Datum: handle axis on the back of the handle's dial; y up, z forward, mm.
- Button in a rotary handle: a finger pushes it in at 0 to lock the switch, then a padlock keeps it in.
- Travel 6.5 along z; its rear face moves from z 8.5 to the hub's pad at z 2.
- Padlock eye: 6.2 hole along y, centre z 14.3, in a wall from y -10 to -8. Unlocked, the button must leave no room in the eye for a 4 mm shackle; pushed in, it must clear the eye.
- It moves a steel lock pin at y -13.4: head 4.4 across and 1 high, shank 3. A spring 4.2 across presses the head forward with 1.4 to 5 N; the head's front stands at z 14.6 when unlocked.
- The handle encloses both its flanks and the side toward the axis; the outer end is open, and the hub closes the back. It may not fall out forward.
- Outer limit: radius 17.
- Needed: 30,000 a year.

One moulded block can be button, shutter and cap for the pin. Unlocked, its face stands at z 15.6, leaving 1.8 mm of the eye open, too little for a 4 mm shackle. Pushed in, the face drops to 9.1, clear of the eye's lower edge at 11.2. That sets the height of 7.1. A lip 0.7 higher at the outer edge gives the finger a hold.

The section widens from 11.4 near the eye to 12.9 outside, with a groove in each flank for guide ribs in the handle. A toe 6 wide at the heel reaches under the eye's wall and keeps the slider from coming out forward.

From behind, a 4.6 pocket, 6.1 deep, takes the pin's head and the spring, and leaves a 1 mm roof for the head to press on.

Glass-filled nylon gives stiff, thin edges. In black it shows against the handle. The mould parts at the heel and gates on the hidden toe.

The part in build123d (millimetres):

```python
"""Lock slider. x and y are the brief's; z counts from the rear face, which stands at the brief's z 8.5 when unlocked."""

from math import radians, tan
from build123d import *

DRAFT = 0.6
WALL = 1.6
PLAY = 0.2
LOCK_SPRING = (0.4, 4.2, 8, 14, 11.6)
GRIP_L = 16
EYE_Y = -10
SLIDER_R, SLIDER_W, SLIDER_FLARE, SLIDER_L, SLIDER_LIP, SLIDER_TRAVEL = 16.6, 11.4, 13.6, 7.1, 0.7, 6.5
TOE_W = 6
LOCK_Y = -13.4
LOCK_HEAD_D = 4.4
LOCK_HEAD_H = 1


def block(x, y, z, mode=Mode.ADD):
    """A box between limits; a single number is a width about the middle."""
    spans = [s if isinstance(s, tuple) else (-s / 2, s / 2) for s in (x, y, z)]
    with Locations(tuple((a + b) / 2 for a, b in spans)):
        Box(*(abs(b - a) for a, b in spans), mode=mode)


def post(d, z0, z1, draft=0, mode=Mode.ADD):
    """A round boss or hole, d across at z0 and narrowing toward z1."""
    size = dict(height=abs(z1 - z0), rotation=(180 * (z1 < z0), 0, 0), mode=mode)
    with Locations((0, 0, (z0 + z1) / 2)):
        if draft:
            Cone(d / 2, d / 2 - size["height"] * tan(radians(draft)), **size)
        else:
            Cylinder(d / 2, **size)


def slider_outline(grow, radius):
    """The lock slider's section, with a guide groove in each side."""
    near, far, top = SLIDER_W / 2 + grow, SLIDER_FLARE / 2 + grow, EYE_Y - PLAY + grow
    with BuildSketch(mode=Mode.PRIVATE) as outline:
        Polygon((-far, -SLIDER_R - 1), (far, -SLIDER_R - 1), (near, top), (-near, top), align=None)
        Circle(radius, mode=Mode.INTERSECT)
        with Locations((0, LOCK_Y)), GridLocations(SLIDER_FLARE, 0, 2, 1):
            Rectangle(2.8 - 2 * grow, WALL - 2 * grow, mode=Mode.SUBTRACT)
    return outline.sketch


with BuildPart() as slider:
    with BuildSketch():
        add(slider_outline(0, SLIDER_R))
    extrude(amount=SLIDER_L + SLIDER_LIP, taper=DRAFT)
    post(2 * (SLIDER_R - 1.4), SLIDER_L, GRIP_L, mode=Mode.SUBTRACT)  # leaves a finger lip
    block(TOE_W, (EYE_Y - 1, EYE_Y + WALL), (0, WALL))  # toe that keeps it in the handle
    with Locations((0, LOCK_Y)):  # pocket for the pin and its spring
        post(LOCK_HEAD_D + PLAY, LOCK_SPRING[4] + LOCK_HEAD_H - SLIDER_TRAVEL, 0, -DRAFT, Mode.SUBTRACT)

result = slider.part
```
